A servo motor stands shaft-down on a 10 mm plate above the deck of a robot's carriage, with a belt pulley between plate and deck; three of these parts hold the plate up, 360 a year. The plate's underside is 60 mm above the deck. From the motor's axis, the deck has M6 threads at (−39, −23), (−39, 23) and (39, 23) mm, and the plate's nearest edge is 8 mm from each of these points. M6 screws pass through slots in the plate, which slides 2 mm either way to tension the belt before they are tightened to about 9 kN. The belt then pulls the 2 kg motor sideways with up to 300 N.

I make it a plain tube with the screw inside, so the screw clamps plate, post and deck into one stack. The post needs no thread of its own.

The outside is 16 mm, the largest that still seats fully on the plate, whose edge is 8 mm from the screw. A wide foot resists tipping better than a narrow one. The bore is 6.6 mm for an M6 screw.

Stress is low. The clamping force gives 9,000 N / 167 mm² = 54 MPa. The belt's 300 N, shared by three posts held at both ends, adds 100 × 30 / 390 = 8 MPa of bending. Aluminium 6061-T6 is therefore enough, and it saves weight on a carriage that moves every cycle.

Each is drilled and parted off bright bar and then faced to 60 mm. Equal lengths keep the motor's shaft upright and the belt straight.

CAD program (build123d, mm):

```python
"""Motor post."""

import math
from build123d import *

CLEAR = {3: 3.4, 4: 4.5, 5: 5.5, 6: 6.6, 8: 9, 10: 11}
DECK_Z = 411
DECK_T = 15
TRAVERSE_MOTOR_Z = 496
MOTOR_PLATE_T = 10
POST_D = 16
DECK_TOP = DECK_Z + DECK_T
POST_L = TRAVERSE_MOTOR_Z - MOTOR_PLATE_T - DECK_TOP


def front(y=0):
    """A sketch plane with x and z on it, looking toward -y."""
    return Plane.XZ.offset(-y)


def outline(plane, *corners):
    """A closed sketch through corners (u, v), or (u, v, radius) where one is rounded."""
    if sum(a[0] * b[1] - b[0] * a[1] for a, b in zip(corners, corners[1:] + corners[:1])) < 0:
        corners = corners[::-1]
    points, ends, arcs = [Vector(c[0], c[1]) for c in corners], [], []
    for k, (corner, at) in enumerate(zip(corners, points)):
        before, after = (points[k - 1] - at).normalized(), (points[(k + 1) % len(points)] - at).normalized()
        radius, half = corner[2] if len(corner) > 2 else 0, math.acos(max(before.dot(after), -1)) / 2
        ends.append((at + before * radius / math.tan(half), at + after * radius / math.tan(half)))
        arcs.append(radius and Edge.make_three_point_arc(ends[-1][0], at + (before + after).normalized() * radius * (1 / math.sin(half) - 1), ends[-1][1]))
    edges = []
    for k, arc in enumerate(arcs):
        start, end = ends[k][1], ends[(k + 1) % len(ends)][0]
        edges += [arc] * bool(arc) + ([Edge.make_line(start, end)] if (end - start).length > 1e-6 else [])
    return plane * Face(Wire(edges))


def turned(*profile):
    """Half the section of a round piece, from (diameter, z), to revolve about z."""
    return outline(front(), *[(d / 2, *rest) for d, *rest in profile])


def sleeve(bore, diameter, z0, z1):
    return turned((bore, z0), (diameter, z0), (diameter, z1), (bore, z1))


bore = CLEAR[6]
diameter = POST_D
length = POST_L

with BuildPart() as part:
    revolve(sleeve(bore, diameter, 0, length), Axis.Z)

result = part.part
```
